A servo hangs in rubber mounts, and each mount needs a hard core so that the user can drive the screw home without crushing the rubber.

Needs:
- Go through the mount's 2.7 mm bore, pushed in by hand from the frame's side, without cutting the rubber. It must not fall out before assembly.
- The mount is 3.8 mm high when free. With the screw tight, a squeeze of 0.1 to 0.3 mm should remain outside the core's foot.
- Pass a 2.2 mm screw, whose washer head is 5.2 mm across and must come to rest on the core.
- Stand on a plywood or plastic frame without sinking in.
- Resist damp air without plating.
- Two per servo, so 600,000 a year.

At 600,000 a year a thin flanged tube is best drawn from strip on a transfer press. Turning it would put most of the bar into chips. Cartridge brass draws deep and needs no plating.

The length is 3.6 mm, so the washer lands on metal when the 3.8 mm mount has been squeezed by 0.2. The barrel is 2.8 mm across, 0.1 over the mount's bore, and stays in by friction. A 4.2 mm flange spreads the screw's force on the frame.

The strip is 0.2 mm thick, which leaves a 2.4 mm bore. The cup's bottom is punched out at 2.25 mm, just clear of the 2.2 mm screw. That keeps the bottom's outer radius of 0.3 mm as a smooth nose, which leads the eyelet into the rubber without cutting it. A 0.4 mm radius joins barrel and flange, so that the strip draws without tearing.

The part in CadQuery (millimetres):

```python
"""Eyelet. A drawn cup with its bottom punched out; what is left of the bottom's radius leads it into the grommet."""

import cadquery as cq

EYELET_D, EYELET_L, EYELET_FLANGE_D, EYELET_T = 2.8, 3.6, 4.2, 0.2
EYELET_DRAW_R, EYELET_NOSE_R, EYELET_HOLE_D = 0.4, 0.1, 2.25

bore_r = EYELET_D / 2 - EYELET_T
eyelet = (
    cq.Workplane("XZ")
    .moveTo(EYELET_FLANGE_D / 2, 0)
    .lineTo(EYELET_FLANGE_D / 2, EYELET_T)
    .lineTo(EYELET_D / 2 + EYELET_DRAW_R, EYELET_T)
    .tangentArcPoint((EYELET_D / 2, EYELET_T + EYELET_DRAW_R), relative=False)
    .lineTo(EYELET_D / 2, EYELET_L - EYELET_T - EYELET_NOSE_R)
    .tangentArcPoint((bore_r - EYELET_NOSE_R, EYELET_L), relative=False)
    .lineTo(0, EYELET_L)
    .lineTo(0, EYELET_L - EYELET_T)
    .lineTo(bore_r - EYELET_NOSE_R, EYELET_L - EYELET_T)
    .tangentArcPoint((bore_r, EYELET_L - EYELET_T - EYELET_NOSE_R), relative=False)
    .lineTo(bore_r, EYELET_DRAW_R + EYELET_T)
    .tangentArcPoint((bore_r + EYELET_DRAW_R + EYELET_T, 0), relative=False)
    .close()
    .revolve(360, (0, 0), (0, 1))
    .cut(cq.Workplane("XY").circle(EYELET_HOLE_D / 2).extrude(2 * EYELET_L))
)

result = eyelet
```
